- Job: floor of a small indoor robot; carries the front drives and the electronics. 400 a year.
- Datum: centre between the wheels, x to the rear, mm.
- Five posts on top, M5: (-185.5, ±71.5), (92, ±90.5), (-50.5, -76.5).
- Motor brackets underneath, M4: x -171.35 and -141.35, y ±90 and ±108. Their inner bends start at y ±115.2.
- Stiffening plate on top, M3: (-156.35 ±12, ±21).
- M3 supports: control board (-50, -60), (-50, -24), (18, -60), (18, 8); drivers (-101 ±28, -55 ±19); converter (-42.5, -42), (10.5, -42); terminal blocks (46 and 88, -50 and 22).
- Computer, M2.5: x -131.5 and -73.5, y -8 and 78. It and the drivers need air from below.
- A swinging rear axle begins at x 108.
- Each front wheel pushes up with 54 N at y ±177.4.
- Keep it light.

Everything here mounts on one plane, so a flat plate does the job. I laser-cut it from 1.9 mm 6061-T6, then brush the edges and anodise it. No tool is needed at 400 a year.

The front lobes end at y ±115, just short of the brackets' bends, so the bracket feet lie flat underneath. The rear edge is at x 103 and leaves 5 mm to the swinging axle. Between the axles the plate narrows to 172 mm, which takes off nearly 60 g. Two windows let air up: 48 x 76 mm under the computer and 44 x 30 mm under the drivers.

The wheel loads act well outside the posts and bend the sheet beside the front pair. I estimate 125 MPa standing and 200 when braking hard, against a yield of 240. That is the weak spot and needs a load test.

The model, in FreeCAD:

```python
"""Bottom deck."""

import FreeCAD as App
import Part
from FreeCAD import Vector

M3_CLEAR, M4_CLEAR, M5_CLEAR = 3.4, 4.5, 5.5


def both_sides(*points):
    """Each point and its twin across the centre line."""
    return [(x, side * y) for x, y in points for side in (-1, 1)]


def corners(centre, dx, dy):
    return [(centre[0] + i * dx / 2, centre[1] + j * dy / 2) for i in (-1, 1) for j in (-1, 1)]


AXLE_X = 312.7 / 2
DECK_T = 1.9  # stock sheet nearest to 2
BOTTOM_Z = 25.3
BAY_Z = BOTTOM_Z + DECK_T
DECK_FRONT = -196
WAIST_HALF = 88
LOBE_HALF = 115
DECK_CORNER_R, WINDOW_R = 3, 1
BOTTOM_OUTLINE = [(DECK_FRONT, WAIST_HALF, DECK_CORNER_R), (-176, LOBE_HALF, DECK_CORNER_R), (-128, LOBE_HALF, DECK_CORNER_R), (-101.5, 86, DECK_CORNER_R),
                  (63, 86, DECK_CORNER_R), (103, 113, 2)]
WAIST_POST = (-50.5, -76.5)
LOWER_POSTS = [*both_sides((-185.5, 71.5), (92, 90.5)), WAIST_POST]
BRACKET_SCREW_DX, BRACKET_SCREW_Y = 30, (90, 108)
NUT_ROWS, CLINCH_ROWS = ([[(axle + i * BRACKET_SCREW_DX / 2, side * y) for y in BRACKET_SCREW_Y] for axle in (-AXLE_X, AXLE_X) for side in (-1, 1)] for i in (-1, 1))
BRACKET_SCREWS = [ahead + behind for ahead, behind in zip(NUT_ROWS, CLINCH_ROWS)]
MOTOR_PLATE_SCREWS = corners((-AXLE_X, 0), 24, 42)
CONTROL_AT = (-16, -26)
CONTROL_HOLE_PITCH = 68
CONTROL_HOLES = [(x, 2 if x < 0 < y else y) for x, y in corners((0, 0), CONTROL_HOLE_PITCH, CONTROL_HOLE_PITCH)]
CONTROL_POSTS = [(CONTROL_AT[0] + x, CONTROL_AT[1] + y) for x, y in CONTROL_HOLES]
DRIVER_AT = (-101, -55)
DRIVER_HOLE_PITCH = (56, 38)
DRIVER_POSTS = corners(DRIVER_AT, *DRIVER_HOLE_PITCH)
DRIVER_VENT = (DRIVER_AT, 44, 30)  # under the drivers
COMPUTER_AT = (-96, 35)
COMPUTER_HOLES = corners((-6.5, 0), 58, 86)
COMPUTER_POSTS = [(COMPUTER_AT[0] + x, COMPUTER_AT[1] + y) for x, y in COMPUTER_HOLES]
VENT = ((COMPUTER_AT[0] - 6.5, COMPUTER_AT[1]), 48, 76)  # under the computer
CONVERTER_AT = (-16, -42)
CONVERTER_EAR_X = 26.5
CONVERTER_SCREWS = [(CONVERTER_AT[0] + side * CONVERTER_EAR_X, CONVERTER_AT[1]) for side in (-1, 1)]
BLOCKS = [((67, -36), 0), ((67, 8), 180)]
BLOCK_EARS = [(-21, -14), (21, -14)]
BLOCK_PLACES = [App.Placement(Vector(*at, BAY_Z), App.Rotation(Vector(0, 0, 1), turn)) for at, turn in BLOCKS]
BLOCK_SCREWS = [tuple(place.multVec(Vector(*ear, 0)))[:2] for place in BLOCK_PLACES for ear in BLOCK_EARS]
BOTTOM_HOLES = {
    M5_CLEAR: [*LOWER_POSTS, (WAIST_POST[0], -WAIST_POST[1]), (-185.5, 0)],
    M4_CLEAR: [*BRACKET_SCREWS[0], *BRACKET_SCREWS[1]],
    M3_CLEAR: [*MOTOR_PLATE_SCREWS, *CONTROL_POSTS, *DRIVER_POSTS, *CONVERTER_SCREWS, *BLOCK_SCREWS, (0, 68), (41, 68), (29, 19)],
    2.9: COMPUTER_POSTS,
}


def deck_plate(half_outline, holes, windows):
    points = [(x, -y, r) for x, y, r in half_outline] + half_outline[::-1]
    outline = [Vector(x, y, 0) for x, y, _ in points]
    plate = Part.Face(Part.makePolygon(outline + outline[:1])).extrude(Vector(0, 0, DECK_T))
    for x, y, r in points:
        middle = Vector(x, y, DECK_T / 2)
        plate = plate.makeFillet(r, [e for e in plate.Edges if e.CenterOfMass.distanceToPoint(middle) < 1e-3])
    cuts = []
    for (x, y), dx, dy in windows:
        window = Part.makeBox(dx, dy, DECK_T, Vector(x - dx / 2, y - dy / 2, 0))
        cuts.append(window.makeFillet(WINDOW_R, [e for e in window.Edges if e.BoundBox.ZLength > DECK_T / 2]))
    for d, places in holes.items():
        cuts += [Part.makeCylinder(d / 2, DECK_T, Vector(x, y, 0)) for x, y in places]
    return plate.cut(cuts)


result = deck_plate(BOTTOM_OUTLINE, BOTTOM_HOLES, [VENT, DRIVER_VENT])
Part.show(result)
```
